This part carries a quadcopter's main board on four rubber dampers and cools its 3.4 W processor; 50,000 a year. From the floor under the craft's centre, x aft, the board (x −85 to 49.5, ±23.3, narrowing from x −61 to ±17.3 ahead of x −70) has its underside at z 47, screws at (−41/45.5, ±19), (−74, ±14), (−54, ±19.6), (−82, −8), (−66, 8), and pin places at (−82, 8), (−66, −8), (28, ±22.7); under it hang the processor (15 square, 1.4 thick, x 3), a 16 mm sonar (x −18), an 8.5 mm camera (x 40.5), two rows of motor sockets (x −40, 24; 6 × 21) and a USB socket (0, −15). On top of it a 20 mm fan at x −74 blows down through a 17 mm hole. The dampers, bored 4.2, end at z 41 at (−56/39, ±14.5), and an M2 shoulder screw runs free up through each into the plate, its shoulder ending at z 39.5, so that the plate can't tear off; the frame's lid (z 37.8 to 39) has 6 mm holes at (−57, 0) and (12, 0) to limit side movement, and a tail lamp screws on at x 53, y ±6.6 and ±15.2, z 44.2. The lamp's board reaches down to z 31.3 and has a push switch at z 39.3, so it needs backing there.

One part has to be chassis and heat sink, so it is metal, and with this many bosses it is die-cast. A380 conducts well and costs less than magnesium, which would be lighter.

It is a tray with a 1.5 mm floor at z 41 and a rim up to the board, which makes it stiff. A pedestal rises to z 44.5 under the processor and leaves 1.1 mm for a soft pad; at 14 × 14 mm and 3 W/mK that costs 6 K. Two ribs lead air aft and five short fins stand on each flank.

Ten bosses take the screws, and four pins locate the board. Below, short spigots enter the dampers, and two 4.4 mm pegs stand in the lid's holes with 0.8 mm of play, so a sideways knock ends on the lid before the rubber is overstretched. Windows let sensors and sockets through. The rear face is flat and square for the lamp, which takes a slide in the die.

CAD program (CadQuery, mm):

```python
"""Cooling plate."""

import math
import cadquery as cq

DRAFT = 1
M2 = 2
STOP_PEGS = [(-57, 0), (12, 0)]
STOP_D = 4.4
STOP_Z = 36.5
BAY_HALF = 12.5
DAMPERS = [(x, y) for x in (-56, 39) for y in (-14.5, 14.5)]
DAMPER_BORE = 4.2
DAMPER_SPIGOT = 1.5
SONAR_X = -18
SONAR_D = 16
FLOOR_CAMERA_X = 40.5
USB_AT = (0, -15)
USB_WAY = (12.5, 9)
PLATE_Z0, PLATE_WALL, BOARD_Z, BOARD_T = 41, 1.5, 47, 1.2
PLATE_FLOOR, BOARD_TOP = PLATE_Z0 + PLATE_WALL, BOARD_Z + BOARD_T
PLATE_PLAN = [(-87.5, 19.5), (-71, 19.5), (-62, 25.5), (53, 25.5)]
PLATE_END = PLATE_PLAN[-1][0]
COVER_SCREWS = [(x, y) for x in (-41, 45.5) for y in (-19, 19)]
CARRIER_SCREWS = [(x, s * y) for x, y in ((-74, 14), (-54, 19.6)) for s in (-1, 1)]
FAN_X = -74
FAN_SCREWS = [(FAN_X - 8, -8), (FAN_X + 8, 8)]
PIN_D, FAN_PINS, EDGE_PINS = 2, [(x, -y) for x, y in FAN_SCREWS], (28, 22.7)  # the plate's pins locate the board and the fan
SOCKET_X = (-40, 24)
PLUG_WINDOW, PLUG_WINDOWS = (13, 2 * BAY_HALF), [(x, 0) for x in SOCKET_X]  # the sockets reach down through plate and lid
CHIP_X, CHIP, CHIP_T, PAD_T = 3, 15, 1.4, 1.1  # the pad as squeezed from 1.5
FIN_X, FIN_PITCH = 24, 4.5
LENS_Z = (31.6, 47)
LAMP_SCREWS, LAMP_EAR = [(-6.6, 44.2), (6.6, 44.2)], (15.2, 44.2)


def tan(degrees):
    return math.tan(math.radians(degrees))


def level(z):
    return cq.Workplane("XY", origin=(0, 0, z))


def both_sides(half):
    """A closed outline from its half on the +y side."""
    return [*((x, -y) for x, y in half), *half[::-1]]


def turned(points):
    """A solid of revolution from its half section (radius, height)."""
    return cq.Workplane("XZ").polyline(points).close().revolve(360, (0, 0, 0), (0, 1, 0))


def boss(d, z0, z1, draft=DRAFT):
    """A round feature: d across at z0, narrowing by its draft towards z1."""
    far = d - 2 * abs(z1 - z0) * tan(draft)
    return turned([(0, z0), (d / 2, z0), (far / 2, z1), (0, z1)])


def pin(d, z0, z1):
    """A locating pin, with a lead-in at its tip."""
    r = d / 2 - (z1 - z0) * tan(DRAFT)
    return turned([(0, z0), (d / 2, z0), (r, z1 - 0.3), (r - 0.2, z1), (0, z1)])


def at(points, body):
    """A copy of the body at each point."""
    return cq.Workplane("XY").pushPoints(points).eachpoint(lambda loc: body.val().moved(loc))


def drafted(points, z0, z1, draft=DRAFT, r=0):
    """A solid from a counterclockwise outline at z0 to z1, its sides leaning in by the draft and its corners rounded to r."""
    near = [cq.Vector(x, y, z0) for x, y in points]
    inward = [cq.Vector(0, 0, 1).cross(b - a).normalized() for a, b in zip(near, near[1:] + near[:1])]
    mitres = [(m + n) * (1 / (1 + m.dot(n))) for m, n in zip(inward[-1:] + inward[:-1], inward)]
    inset, rise = abs(z1 - z0) * tan(draft), cq.Vector(0, 0, z1 - z0)
    far = [p + m * inset + rise for p, m in zip(near, mitres)]
    sides = [(a, b, d, c) for a, b, c, d in zip(near, near[1:] + near[:1], far, far[1:] + far[:1])]
    faces = [cq.Face.makeFromWires(cq.Wire.makePolygon(corners, close=True)) for corners in (near, far, *sides)]
    body = cq.Workplane(obj=cq.Solid.makeSolid(cq.Shell.makeShell(faces)))
    return body.edges("not #Z").fillet(r) if r else body


def slab(x, y, z, draft=DRAFT, r=0):
    """A drafted block over the spans x and y, full size at z[0]; a single number is a half width."""
    (x0, x1), (y0, y1) = ((s if isinstance(s, tuple) else (-s, s)) for s in (x, y))
    return drafted([(x0, y0), (x1, y0), (x1, y1), (x0, y1)], *z, draft, r)


def span(middle, size):
    return middle - size / 2, middle + size / 2


def window(x, y, size, r):
    """The cutter for a rounded window in the plate's floor, widening upwards."""
    outline = cq.Sketch().rect(*size).vertices().fillet(r)
    return cq.Workplane("XY", origin=(x, y, PLATE_Z0)).placeSketch(outline).extrude(PLATE_WALL, taper=-3)


PEDESTAL_Z, DAMPER_BOSS_Z = BOARD_Z - CHIP_T - PAD_T, PLATE_FLOOR + 1
LAMP_TAB = ((PLATE_END - 3, PLATE_END), 9.5, LENS_Z[0] + 0.5)  # span, half width, lower end
BOARD_SCREWS = COVER_SCREWS + CARRIER_SCREWS + FAN_SCREWS


def plate_outline(inset=0):
    (x0, y0), a, b, (x1, y1) = PLATE_PLAN
    return both_sides([(x0 + inset, y0 - inset), (a[0] + inset * 0.3, a[1] - inset), (b[0] + inset * 0.3, b[1] - inset), (x1 - 2 * inset, y1 - inset)])


TAIL_HOLES, TAIL_HOLE_DEEP = [*LAMP_SCREWS, *((side * LAMP_EAR[0], LAMP_EAR[1]) for side in (-1, 1))], 3.8


def plate_casting():
    part = drafted(plate_outline(), PLATE_Z0, BOARD_Z, 2, 3)
    guard = drafted([(-4, -24.5), (1, -28.6), (16, -28.6), (21, -24.5)], PLATE_Z0, PLATE_FLOOR + 0.8, 5)  # knock guard
    fins = [slab(span(FIN_X + k * FIN_PITCH, 1.8), (-27, -24.5), (PLATE_Z0, BOARD_Z - 0.3), 3) for k in range(5)]
    for body in (guard, *fins):
        part = part.union(body).union(body.mirror("XZ"))

    pocket = drafted(plate_outline(PLATE_WALL + 0.1), BOARD_Z, PLATE_FLOOR, 4, 1.5)
    part = part.cut(pocket.faces("<Z").edges().fillet(0.6))

    part = part.union(slab((LAMP_TAB[0][0], PLATE_END + 1), LAMP_TAB[1], (PLATE_Z0, LAMP_TAB[2]), 2))
    part = part.union(slab((PLATE_END - 2, PLATE_END + 1), LAMP_EAR[0] + 4, (PLATE_Z0, BOARD_Z), 2))
    part = part.cut(cq.Workplane("YZ", origin=(PLATE_END, 0, 0)).rect(100, 100).extrude(10))  # flat seat for the tail lamp

    part = part.union(slab(span(CHIP_X, CHIP), CHIP / 2, (PLATE_FLOOR, PEDESTAL_Z), 5, 1.5))
    for y in (-15, 15):  # ribs that lead the fan's air aft
        part = part.union(slab((-30, USB_AT[0] - USB_WAY[0] / 2 - 2), span(y, 1.7), (PLATE_FLOOR, PLATE_FLOOR + 2.5), 5))

    edge_pins = both_sides([EDGE_PINS])
    part = (
        part.union(at(BOARD_SCREWS, boss(5.4, PLATE_FLOOR, BOARD_Z, 3)))
        .union(at(FAN_PINS + edge_pins, boss(4, PLATE_FLOOR, BOARD_Z, 3)))
        .union(at(FAN_PINS, pin(PIN_D, BOARD_Z, BOARD_TOP + 1.5)))
        .union(at(edge_pins, pin(PIN_D, BOARD_Z, BOARD_TOP - 0.1)))
        .union(at(DAMPERS, boss(DAMPER_BORE + 0.3, PLATE_Z0, PLATE_Z0 - DAMPER_SPIGOT, 5)))
        .union(at(DAMPERS, boss(5, PLATE_FLOOR, DAMPER_BOSS_Z, 5)))
    )
    peg = turned([(0, PLATE_Z0), (STOP_D / 2 + 0.7, PLATE_Z0), (STOP_D / 2 + 0.06, PLATE_Z0 - 0.6), (STOP_D / 2 - 0.07, STOP_Z + 0.5), (STOP_D / 2 - 0.6, STOP_Z), (0, STOP_Z)])
    part = part.union(at(STOP_PEGS, peg))

    part = part.cut(at([(SONAR_X, 0)], boss(SONAR_D + 3, PLATE_Z0, PLATE_FLOOR, -3)))
    part = part.cut(window(FLOOR_CAMERA_X, 0, (11, 11), 1.5))
    for x, y in PLUG_WINDOWS:
        part = part.cut(window(x, y, PLUG_WINDOW, 2))
    return part.cut(window(*USB_AT, USB_WAY, 2))


result = (
    plate_casting()
    .copyWorkplane(level(BOARD_Z))
    .pushPoints(BOARD_SCREWS)
    .hole(M2, BOARD_Z - PLATE_Z0)
    .copyWorkplane(level(DAMPER_BOSS_Z))
    .pushPoints(DAMPERS)
    .hole(M2, DAMPER_BOSS_Z - PLATE_Z0 + DAMPER_SPIGOT)
    .copyWorkplane(cq.Workplane("YZ", origin=(PLATE_END, 0, 0)))
    .pushPoints(TAIL_HOLES)
    .hole(M2, TAIL_HOLE_DEEP)
)
```
